A drone's 28 g battery pack slides in from behind and forms the tail; this piece keeps it there and lets a thumb release it, again and again. We need 200,000 a year. Measure y aft and z up from the ground. The fixed canopy ends at y = 56. A ledge under its roof, from y = 52 to 56, has its underside at z = 52.6, and its front edge is what there is to catch on. The pack's ABS lid has an open trough, 14 mm wide, with its floor at z = 50.1. At the trough's back a blind slot, 8.1 mm wide, runs from y = 64.95 to 66.35 and down to z = 46.4. The tail's roofline falls from z = 54.6 at the canopy to 52.8 at y = 66, and the piece should continue it.

One ABS moulding can be spring, hook and button, and it cements to the ABS lid. A leg 8 mm wide and 1.3 thick stands in the blind slot. From it a plate 13 mm wide and 1.35 thick runs forward along the roofline; this is the spring. At its front it steps down to a tongue, 1.2 mm thick, that passes under the canopy's ledge.

The barb overlaps the ledge's front edge by 0.8 mm and stands 0.55 mm ahead of it when the pack is home, so it always snaps in. A ramp in front of it presses the tongue down on the way in.

To release, the thumb pushes on two raised pads, 0.5 mm high. The plate bends about 0.3 mm there over 6.4 mm, a strain of 1.5 x 1.35 x 0.3/6.4² = 1.5%. ABS should stand that repeatedly, but it wants a cycling test. The tongue's underside is at z = 50.9, so the trough's floor stops a hard push after 0.8 mm. The plate is then bent about 0.5 mm at the pads, a strain of 1.5 x 1.35 x 0.5/6.4² = 2.5%. That is about where ABS yields, and a thumb will often go that far, so the plate as drawn can't be relied on to release the pack again and again. It must be 0.8 mm thick: 1.5 x 0.8 x 0.5/6.4² = 1.5% on the floor. The push that frees the barb then falls to (0.8/1.35)³ = 0.2 of what it was, but the barb still holds, as its upright back takes the pull. The cycling test must push down to the floor every time.

The part in CadQuery (millimetres):

```python
"""Battery latch."""

import math
from functools import cache
import cadquery as cq

SIDES = (1, -1)
WALL = 1.0
DRAFT = 1.0  # degrees, on faces that show
CORE_DRAFT = 0.6  # degrees, inside
CANOPY_END = 56
TAIL_END = 68
ROOF = [(-78, 51.4, 16.2, 50.4, 27, 46.4), (-66, 53.0, 16.2, 52.0, 27, 47.6), (-54, 54.4, 16.2, 53.3, 27.3, 48.4),
        (-42, 55.7, 16.2, 54.4, 27.6, 49.3), (-30, 57.0, 16.2, 55.3, 27.8, 49.9), (-18, 58.0, 16.1, 56.1, 27.3, 50.0),
        (-6, 58.5, 16.0, 56.6, 24.0, 49.8), (6, 58.5, 16.0, 56.7, 20.6, 49.5), (18, 58.1, 16.0, 56.5, 19.5, 49.2),
        (30, 57.3, 15.9, 55.9, 19.2, 48.9), (42, 56.3, 15.8, 55.2, 19.0, 48.6), (54, 55.0, 15.7, 54.2, 18.7, 48.2),
        (66, 52.8, 15.5, 52.1, 18.4, 46.8), (78, 49.0, 15.3, 48.4, 18.1, 43.8)]
PANEL_STRAPS = [(-23, -18.5), (16, 19), (52, CANOPY_END + 2)]  # front and back y of strips under the canopy's roof; the last starts at the front edge of the ledge that the barb catches on
TAIL = [(18.8, CANOPY_END + 0.3), (18.6, 64, 3), (15.2, TAIL_END, 3)]
LATCH_W, LATCH_T, LATCH_ROOT, LATCH_Z, LATCH_TIP, CATCH_Z, CATCH = 6.5, 1.35, 65, 50.9, 48, 52.6, 0.8
LATCH_SPARE = 0.55
LATCH_LEG, LATCH_FOOT = (8, 1.3), 46.4  # the latch's leg stands in a blind slot of the lid


def tan(angle):
    return math.tan(math.radians(angle))


def inset(before, corner, after, sink):
    """The corner of a clockwise outline, moved inward by sink from both its sides."""
    a, b = (corner - before).normalized(), (after - corner).normalized()
    to = corner + cq.Vector(a.y + b.y, -a.x - b.x) * (sink / (1 + a.dot(b)))
    return to.x, to.y


def tapered(width, y0, thickness, z0, z1, draft=DRAFT):
    """A drafted upright: its full outline lies at z0 and shrinks toward z1."""
    shrink = 2 * (z1 - z0) * tan(draft)
    return (
        cq.Workplane("XY", origin=(0, y0 + thickness / 2, z0))
        .rect(width, thickness)
        .workplane(offset=z1 - z0)
        .rect(width - shrink, thickness - shrink)
        .loft(ruled=True)
    )


@cache
def roof(sink=0.0):
    """All that lies under the canopy's crowned top and its two facets, lowered by sink."""
    sections = []
    for y, top, xc, zc, xs, zs in ROOF:
        edge = (xs + (xs - xc) * 0.45, zs + (zs - zc) * 0.45)
        points = [cq.Vector(*p) for p in [(0.01, top), (xc, zc), edge, (edge[0], 24), (-edge[0], 24)]]
        crease, edge, foot = [inset(*points[k:k + 3], sink) for k in range(3)]
        section = (
            cq.Workplane("XZ", origin=(0, y, 0))
            .moveTo(-crease[0], crease[1])
            .threePointArc((0, top - sink), crease)
            .lineTo(*edge)
            .lineTo(*foot)
            .lineTo(-foot[0], foot[1])
            .lineTo(-edge[0], edge[1])
            .close()
        )
        sections.append(section.val())
    return cq.Workplane(obj=cq.Solid.makeLoft(sections))


def roof_layer(x, width, y0, y1, top, bottom):
    """What lies within a rectangle, centred on x, between two depths under the roof."""
    return (
        cq.Workplane("XY")
        .box(width, y1 - y0, 18, centered=(True, False, False))
        .translate((x, y0, 44))
        .intersect(roof(top))
        .cut(roof(bottom))
    )


def make_battery_latch():
    """A sprung tongue with a barb and a grip for the finger."""
    y0, catch, (leg_w, leg_t) = TAIL[0][1] + 0.3, PANEL_STRAPS[-1][0] - LATCH_SPARE, LATCH_LEG
    uprights = (
        tapered(2 * (LATCH_W - 0.05), y0, 1.3, LATCH_Z, 60)
        .union(tapered(leg_w, LATCH_ROOT, leg_t, LATCH_FOOT, 60, -CORE_DRAFT))
        .intersect(roof(LATCH_T / 2))
    )
    latch = roof_layer(0, 2 * LATCH_W, y0 + 0.06, LATCH_ROOT + leg_t + 0.08, 0, LATCH_T).union(uprights)
    for s in SIDES:
        latch = latch.union(roof_layer(s * (LATCH_W + 0.1) / 2, LATCH_W - 0.9, y0 + 0.9, y0 + 3.1, -0.5, WALL / 2))
    tongue = [(LATCH_TIP, LATCH_Z), (y0 + 1, LATCH_Z), (y0 + 1, LATCH_Z + 1.2), (catch, LATCH_Z + 1.2), (catch, CATCH_Z + CATCH),
              (catch - 0.6, CATCH_Z + CATCH), (LATCH_TIP, LATCH_Z + 0.8)]
    return latch.union(cq.Workplane("YZ").polyline(tongue).close().extrude(LATCH_W, both=True))


result = make_battery_latch()
```
